Torque for a robot's wrist tilt enters a strain-wave reducer through this shaft, which is pushed in from outside. Distances run inward from the fork's outer face. A 12 x 28 x 8 mm bearing lies from 0 to 8 mm, a lip seal for 16 mm from 13 to 20, a 12 x 24 x 6 mm bearing from 23 to 29, a 4 mm spacer after it, and the reducer's wave generator from 33 to 47 mm. The generator has a 10 mm bore with a flat 4.2 mm from the axis. Outside the fork, from 2 to 19 mm, sits a belt pulley with a 10 mm bore and a 3 mm keyway. Peak torque is 3.8 N m, belt pull 240 N and speed 4,550 rpm. Three hundred are needed yearly.

Everything inside the fork is already in place when the shaft arrives, so its diameters fall inward from a 16 mm collar: 11.99 mm to slide through the inner bearing, then 9.99 mm for the generator. The collar is also the seal's running surface. The outer bearing is pressed on a 12.01 mm seat against it beforehand.

The collar has to enter the seal on its way in, and a free lip for a 16 mm shaft is up to a millimetre narrower than the shaft. A 0.3 mm chamfer, which starts at 15.4 mm, would cut or fold it. The collar's inner edge therefore has a smooth 20 degree lead-in from 14 mm diameter, 2.75 mm long; it ends just short of the seal and leaves the inner bearing a face to seat on.

An M4 thread in each end takes a clamping screw. The inner end stops 0.5 mm short of the generator's face, so the screw draws generator, spacer and bearing against the collar. The outer one holds the pulley on its shoulder. A flat 0.8 mm deep drives the generator and a 3 x 12 mm key seat takes the pulley's torque.

The shaft is 65 mm long, turned from heat-treated 42CrMo4 with ground seats. Torsion at 10 mm is 3,800 / 196 = 19 MPa, so stiffness and fits set the sizes.

The model, in FreeCAD:

```python
"""J5 shaft, which drives the wrist's tilt. Z runs outward along it; the fork's outer face is at z = 78."""

import math
import FreeCAD as App
import Part
from FreeCAD import Vector

CLOSE_PLAY = 0.02
GRIP = 0.01  # of a bearing's inner ring on its k5 seat; every outer ring slides in an H7 bore
PITCH = {3: 0.5, 4: 0.7, 5: 0.8, 6: 1, 8: 1.25, 10: 1.5, 12: 1.75}
TAP_DRILL = {3: 2.5, 4: 3.3, 5: 4.2, 6: 5, 8: 6.8, 10: 8.5, 12: 10.2}


def point(d):
    """The length of a 140 degree drill point."""
    return d / 2 * math.tan(math.radians(20))


KEY_PROUD = 0.4  # the share of a DIN 6885 key that stands out of its shaft
FORK_GAP = 66
FORK_WEB = 78
BELT_WIDTH = 9
BELT_Z = 87.5
WAVE_OUTPUT = 28
J5_SEAT = FORK_GAP - WAVE_OUTPUT
CARTRIDGE_END = 80
SHAFT_D = 12
SHAFT_BEARING = (12, 28, 8)
END_D, END_KEY, COLLAR_D = 10, (3, 12), 16  # of the wrist's shafts; the keys are DIN 6885 A
SEAL_LEAD = (14, 2.75)  # first diameter and length of the collar's smooth 20 degree lead-in, which opens the seal's lip
END_GAP = 0.5
FLAT_DEPTH = 0.8
CAM_BEARING, CAM_BEARING_Z = (SHAFT_D, 24, 6), 11  # 6901, in the output of the J5 reducer, centres its wave generator


def turned(profile):
    """Revolves a profile of (diameter, z) about the Z axis."""
    points = [Vector(d / 2, 0, z) for d, z in profile]
    face = Part.Face(Part.makePolygon(points + points[:1]))
    return face.revolve(Vector(0, 0, 0), Vector(0, 0, 1), 360)


def chamfered(d, z, way_d, way_z, size=0.5):
    """The two points that break a corner: first on its face, then on its cylinder."""
    return [(d + 2 * size * way_d, z), (d, z + size * way_z)]


def shaft_flat(z0, z1):
    return Part.makeBox(FLAT_DEPTH + 1, 24, z1 - z0, Vector(END_D / 2 - FLAT_DEPTH, -12, z0))


def key_seat(z):
    width, length = END_KEY
    depth = (1 - KEY_PROUD) * width
    x, r, h = END_D / 2 - depth, width / 2, (length - width) / 2
    a, b = Vector(x, -r, z - h), Vector(x, r, z - h)
    c, d = Vector(x, r, z + h), Vector(x, -r, z + h)
    wire = Part.Wire([
        Part.Arc(a, Vector(x, 0, z - h - r), b).toShape(),
        Part.LineSegment(b, c).toShape(),
        Part.Arc(c, Vector(x, 0, z + h + r), d).toShape(),
        Part.LineSegment(d, a).toShape(),
    ])
    return Part.Face(wire).extrude(Vector(depth, 0, 0))


def end_screw(z, way, size=4, depth=10):
    """A blind tapped hole from the end at z, on the side that way points to."""
    core = TAP_DRILL[size]
    end = depth + 2 * PITCH[size]
    return turned([(0, z), (size, z), (size, z + way * depth), (core, z + way * depth),
                   (core, z + way * end), (0, z + way * (end + point(core)))])


SEAT_D = SHAFT_D + GRIP
HUB_SEAT_D = END_D - CLOSE_PLAY
WAVE_HALF = 7
CAM_SEAT_D = END_D - 0.01
CAM_JOURNAL_D = CAM_BEARING[0] - 0.01  # the J5 shaft slides through its inner bearing, which its end screw clamps against the collar
BELT_LANE = (BELT_Z - 1, BELT_Z + BELT_WIDTH + 0.5)
PULLEY_KEY_Z = (CARTRIDGE_END + BELT_LANE[1]) / 2

start = J5_SEAT - WAVE_HALF + END_GAP
cam_end = J5_SEAT + WAVE_HALF + END_GAP
journal_end = J5_SEAT + CAM_BEARING_Z + CAM_BEARING[2]
collar_end = FORK_WEB - SHAFT_BEARING[2]
end = BELT_LANE[1] - END_GAP

# ends and shoulders have a lead-in
shaft = turned([
    (0, start),
    *chamfered(CAM_SEAT_D, start, -1, 1),
    (CAM_SEAT_D, cam_end),
    *chamfered(CAM_JOURNAL_D, cam_end, -1, 1, 0.3),
    (CAM_JOURNAL_D, journal_end),
    (SEAL_LEAD[0], journal_end),
    (COLLAR_D, journal_end + SEAL_LEAD[1]),
    *chamfered(COLLAR_D, collar_end, -1, -1, 0.3)[::-1],
    (SEAT_D, collar_end),
    *chamfered(SEAT_D, CARTRIDGE_END, -1, -1, 0.3)[::-1],
    (HUB_SEAT_D, CARTRIDGE_END),
    *chamfered(HUB_SEAT_D, end, -1, -1)[::-1],
    (0, end),
])

result = shaft.cut([
    shaft_flat(J5_SEAT - WAVE_HALF - 5, J5_SEAT + WAVE_HALF - 1),
    key_seat(PULLEY_KEY_Z),
    end_screw(start, 1),
    end_screw(end, -1),
])
Part.show(result)
```
